Fixed part of a drone's horizontal tail, as a core for a glass skin that is laid on later. Datum: middle of the elevator's hinge line, y forward, z = 0 at mid-thickness.
- Area with elevator: at least 0.16 m²; span under 750 mm.
- Elevator: 540 mm wide, 76 mm behind the hinge, 16 mm thick at the hinge. Hinge shanks, 3 × 20 mm, at x ±100 and ±230, in blocks with plates 30 × 16.5 × 1 and ribs 7 × 12 × 16 mm, from y 6.5.
- Spar: 8 mm square, 580 long, at y 32, z −2.
- Keel from the fuselage: 12 mm square, at z 0, ending at y 40. A 16 mm high tee, x ±32, y 24 to 64, joins it to the spar.
- Tail mount: its fork holds the middle of the nose from above and below, from y 178 to a flat stop at y 276.
- Servo frame: x 20 to 61.5, y 64 to 126, top at z 4; beside it the servo's arm and a hex key need room as far as x 92. The servo's lead comes along the keel.
- Air load: 33 N.
- It sits 1.3 m behind the balance point, so every gram counts.
- 50 a year, no moulds.

Low mass matters most, and spar and skin carry the load. I rout the core from foam of 35 kg/m³; before its pockets are cut it weighs about 70 g.

The plan is 670 mm wide, swept, with a chord of about 350 mm in the middle and 185 mm at the tips. That gives 0.18 m² with the elevator. The slab is 16 mm thick, so the tee reaches both skins. It has an elliptic nose, and thins to 2 mm over the last 76 mm to run on into the elevator.

Spar, keel, lead and servo all go in from below, which leaves the upper face whole apart from the tee, the hinge ribs and a gap where the keel enters the thin nose. Tee and ribs pass right through, so that both skins hold them. The servo's pocket leaves 4 mm of foam above it.

The elevator's cut-out is 544 mm wide, with 2 mm at each end, and its edge lies 0.6 mm ahead of the hinge line. The hinge seats are drilled 3.1 mm from that edge.

CAD program (build123d, mm):

```python
"""Stabiliser, drawn where it stands in the aircraft: the middle of the elevator's hinge line is at (0, -1472, 208)."""

import math
from functools import cache
from build123d import *

SIDES = (1, -1)  # upper and lower half of a section
BOND = 0.1  # play of a bonded seat, on the diameter
PRINT_PLAY = 0.4  # play of a printed seat, on the diameter
HINGE_GAP = 0.6
END_GAP = 2
NOTCH_R = 2.5
HINGE_SHANK = 3
HINGE_FIXED = 20
HINGE_ROOM = 7
HINGE_ROOM_DEPTH = 4
ELEVATOR_HINGES = (-230, -100, 100, 230)
BLOCK_W = 30
BLOCK_Y = (6.5, 23)
BLOCK_T = 1
BLOCK_RIB_W = 7
BLOCK_RIB_Y = (6.5, 18.5)
PUSHROD = 85
SERVO_W = 20
LEAD_Y = -13
LEAD_WAY = 9
CRADLE_X, CRADLE_Y, CRADLE_R, POCKET_END = -58, (-21, 41), 5, 14  # the pocket leaves room for a hex key
TAIL_RISE = -6
ELEVATOR_HORN = 78
TAIL_Z = 208
TAIL_T, TAIL_EDGE, TAIL_WEDGE = 16, 2, 76  # thickness, trailing edge, length of the rear wedge
TAIL_THROUGH = TAIL_T + 0.3  # depth of a pocket that goes right through
STAB_HALF, STAB_APEX, STAB_TIP, STAB_TRAIL, STAB_NOSE = 335, -1187, -1363, -1548, (80, 42)
STAB_FRONT = -1196
STAB_SPAR = (-1440, 290)
TAIL_SPAR = 8
KEEL = 12
KEEL_Y = (-1432, -1132)
TEE, TEE_R = ((32, -1448), (32, -1430), (11, -1408)), 3  # its right half
STAB_SPAR_Z = TAIL_Z + (TAIL_SPAR - KEEL) / 2
STAB_LEAD_X = 10
ELEVATOR_Y, ELEVATOR_HALF = -1472, 270
DRILL_POINT = math.tan(math.radians(90 - 118 / 2))
CUT = dict(mode=Mode.SUBTRACT)


def at_y(y):
    """Sketch in (x, z); an extrusion runs aft."""
    return Plane.XZ.offset(-y)


def at_z(z):
    return Plane.XY.offset(z)


def on(place, plane):
    return Plane(place * plane.location)


def patch(plane, u, v, radius=0):
    """A rectangle over the spans u and v."""
    with BuildSketch(plane) as sketch:
        with Locations((sum(u) / 2, sum(v) / 2)):
            size = abs(u[1] - u[0]), abs(v[1] - v[0])
            RectangleRounded(*size, radius) if radius else Rectangle(*size)
    return sketch.sketch


def slots(plane, centres, length, width, angle=0):
    with BuildSketch(plane) as sketch:
        with Locations(*centres):
            SlotOverall(length, width, rotation=angle)
    return sketch.sketch


def outline(plane, corners, radius=0):
    with BuildSketch(plane) as sketch:
        with BuildLine():
            Polyline(*corners, close=True)
        make_face()
        if radius:
            fillet(sketch.vertices(), radius)
    return sketch.sketch


def span(size, centre=0):
    return centre - size / 2, centre + size / 2


def servo_frame(hinge, horn, rise):
    return hinge * Pos(horn, math.sqrt(PUSHROD ** 2 - rise ** 2), rise)


ELEVATOR = Pos(0, ELEVATOR_Y, TAIL_Z)
ELEVATOR_SERVO = servo_frame(ELEVATOR, ELEVATOR_HORN, TAIL_RISE)
STAB_LEAD_Y = ELEVATOR_SERVO.position.Y + LEAD_Y


def notch(hinge, u, grown=0):
    """The cut-out for a control surface that spans u."""
    return patch(on(hinge, at_z(0)), (u[0] - END_GAP + grown, u[1] + END_GAP - grown), (-150, HINGE_GAP - grown), NOTCH_R - grown)


def hinge_seats(hinge, stations, depth):
    """Drilled seats of the hinge points: ahead of the hinge, or behind it if depth is negative."""
    r, room, deep = (HINGE_SHANK + BOND) / 2, HINGE_ROOM / 2, abs(depth) + 1
    half = [(0, 0), (room, 0), (room, HINGE_ROOM_DEPTH), (r, HINGE_ROOM_DEPTH + (room - r) * DRILL_POINT), (r, deep), (0, deep + r * DRILL_POINT)]
    with BuildPart() as seats:
        for x in stations:
            seat = hinge * Location((x, 0, 0), (-math.copysign(90, depth), 0, 0))
            revolve(outline(on(seat, Plane.XZ), half), Axis(seat))
    return seats.part


def servo_pocket(servo, hand=1, play=PRINT_PLAY / 2):
    """On the pocket's floor; the pocket opens toward -z."""
    return patch(on(servo, at_z(SERVO_W / 2)), (hand * (CRADLE_X - play), hand * POCKET_END), (CRADLE_Y[0] - play, CRADLE_Y[1] + play), CRADLE_R)


def block_face(hinge, half):
    """A flat face on the servo's side, so far from the hinge; z points into the core."""
    return on(hinge, at_z(-half))


def block_pockets(face, stations, way, rib, strip=0, play=PRINT_PLAY):
    """Name, outline and depth for the hinge blocks ahead of a hinge (way 1) or behind it (way -1). strip: the depth of one plate for all of them."""
    seat = lambda x, y: patch(face, (x[0] - play / 2, x[1] + play / 2), (way * (y[0] - play / 2), way * (y[1] + play / 2)), NOTCH_R)
    plates = [(min(stations) - BLOCK_W / 2, max(stations) + BLOCK_W / 2)] if strip else [span(BLOCK_W, x) for x in stations]
    return [*[("recess for a hinge plate", seat(x, BLOCK_Y), strip or BLOCK_T) for x in plates],
            *[("seat of a hinge rib", seat(span(BLOCK_RIB_W, x), BLOCK_RIB_Y), rib) for x in stations]]


def tail_section(plane, nose, length, grown):
    """An elliptic nose at the plane's origin, then full thickness along the plane's x."""
    half, tip = TAIL_T / 2 + grown, -1.2 * grown
    with BuildSketch(plane) as sketch:
        with BuildLine():
            for way in SIDES:
                Bezier((tip, 0), (tip, 0.55 * way * half), (0.45 * nose, way * half), (nose, way * half))
            Polyline((nose, half), (length, half), (length, -half), (nose, -half))
        make_face()
    return sketch.sketch


def trailing_wedge(plane, grown):
    """Thins a slab toward its trailing edge, which lies along the plane's normal; the plane's x points ahead."""
    far, half = 600, TAIL_EDGE / 2 + grown
    rise = half + far * (TAIL_T - TAIL_EDGE) / 2 / TAIL_WEDGE
    with BuildPart() as wedge:
        extrude(outline(plane, [(-grown, half), (-grown, -half), (far - grown, -rise), (far - grown, rise)]), far, both=True)
    return wedge.part


STAB_WEDGE = Plane((0, STAB_TRAIL, TAIL_Z), x_dir=(0, 1, 0), z_dir=(1, 0, 0))


@cache
def stabiliser_slab(grown):
    rows = ((-STAB_HALF - 1, STAB_TIP, STAB_NOSE[1]), (0, STAB_APEX, STAB_NOSE[0]), (STAB_HALF + 1, STAB_TIP, STAB_NOSE[1]))
    with BuildPart() as slab:
        loft([tail_section(Plane((x, front, TAIL_Z), x_dir=(0, -1, 0), z_dir=(-1, 0, 0)), nose, front - STAB_TRAIL + 10, grown) for x, front, nose in rows], ruled=True)
    return slab.part


def tee_outline(plane, play=0):
    with BuildSketch(plane) as sketch:
        add(outline(Plane.XY, [*TEE, *[(-x, y) for x, y in TEE[::-1]]], TEE_R))
        if play:
            offset(amount=play / 2)
    return sketch.sketch


def stabiliser_grooves():
    """On the underside: name, outline and depth"""
    face, front, floor = at_z(TAIL_Z - TAIL_T / 2), STAB_APEX + 10, (TAIL_T + LEAD_WAY) / 2
    lead_y = span(LEAD_WAY, STAB_LEAD_Y)
    return [("groove for the spar", patch(face, span(2 * STAB_SPAR[1] + 6), span(TAIL_SPAR + BOND, STAB_SPAR[0]), NOTCH_R), STAB_SPAR_Z - TAIL_Z + (TAIL_T + TAIL_SPAR + BOND) / 2),
            ("groove for the keel", patch(face, span(KEEL + BOND), (KEEL_Y[0], front), NOTCH_R), (TAIL_T + KEEL + BOND) / 2),
            ("groove for the servo's lead", patch(face, (0, STAB_LEAD_X + 3), (lead_y[0], front), NOTCH_R), floor),
            ("way to the servo", patch(face, (0, ELEVATOR_HORN + CRADLE_X + 4), lead_y, NOTCH_R), floor),
            ("opening for the tee", tee_outline(face, PRINT_PLAY), TAIL_THROUGH), *block_pockets(block_face(ELEVATOR, TAIL_T / 2), ELEVATOR_HINGES, 1, TAIL_THROUGH)]


@cache
def stabiliser_blank(grown=0):
    with BuildPart() as blank:
        add(stabiliser_slab(grown))
        extrude(slots(at_y(STAB_APEX + 10), [(0, TAIL_Z)], 2 * (STAB_HALF + grown), TAIL_T + 2 + 2 * grown), STAB_APEX - STAB_TRAIL + 30, mode=Mode.INTERSECT)
        add(trailing_wedge(STAB_WEDGE, grown), mode=Mode.INTERSECT)
        split(bisect_by=at_y(STAB_FRONT))
        extrude(notch(ELEVATOR, span(2 * ELEVATOR_HALF), grown), TAIL_T, both=True, **CUT)
    return blank.part


with BuildPart() as stabiliser:
    add(stabiliser_blank())
    extrude(servo_pocket(ELEVATOR_SERVO), -30, **CUT)
    for _, groove, depth in stabiliser_grooves():
        extrude(groove, depth, **CUT)
    add(hinge_seats(ELEVATOR, ELEVATOR_HINGES, HINGE_FIXED), **CUT)

result = stabiliser.part
```
